A folding rod on a drone-carried line sensor ends in an open aluminium tube, 14 mm outside and 12.4 mm inside, and this part closes it. A bare stranded conductor may strike or slide over the end as the drone rises, with up to 20 N sideways, and must find no edge to catch on; the part is fixed for good, stays out in sun and rain, and is needed forty times a year.

The conductor should slide off, so the outside is a half ball of 7 mm radius. It meets the tube flush at 14 mm and covers the sawn edge, provided that it is glued in line: the plug's play would let it sit 0.2 mm to one side and bare a step of the tube. So the tube's outer edge is deburred first, and tape holds the ball flush all round until the adhesive has set.

Inside, a plug 12 mm in diameter leaves 0.2 mm all round for adhesive. It is 10 mm long, which gives a bond area of π × 12 × 10 = 377 mm². Even if the whole 20 N pulled on the bond, it would see about 0.05 MPa. A 0.5 mm chamfer starts the plug in the bore without scraping off the glue.

I print it in PA12. It is tough enough for knocks and softer than the strands, and forty small pieces a year do not pay for a mould.

The model, in CadQuery:

```python
"""Tip."""

import cadquery as cq
import math

ROD_D = 14
ROD_WALL = 0.8
GLUE = 0.2                      # elastic bond line round the plug
TIP_PLUG = 10

plug = ROD_D / 2 - ROD_WALL - GLUE
arc_mid = ROD_D / 2 * math.sqrt(0.5)
tip = (
    cq.Workplane("XZ")
    .moveTo(0, ROD_D / 2)
    .lineTo(0, -TIP_PLUG)
    .lineTo(plug - 0.5, -TIP_PLUG)
    .lineTo(plug, 0.5 - TIP_PLUG)
    .lineTo(plug, 0)
    .lineTo(ROD_D / 2, 0)
    .threePointArc((arc_mid, arc_mid), (0, ROD_D / 2))
    .close()
    .revolve(360, (0, 0), (0, 1))
)

result = tip
```
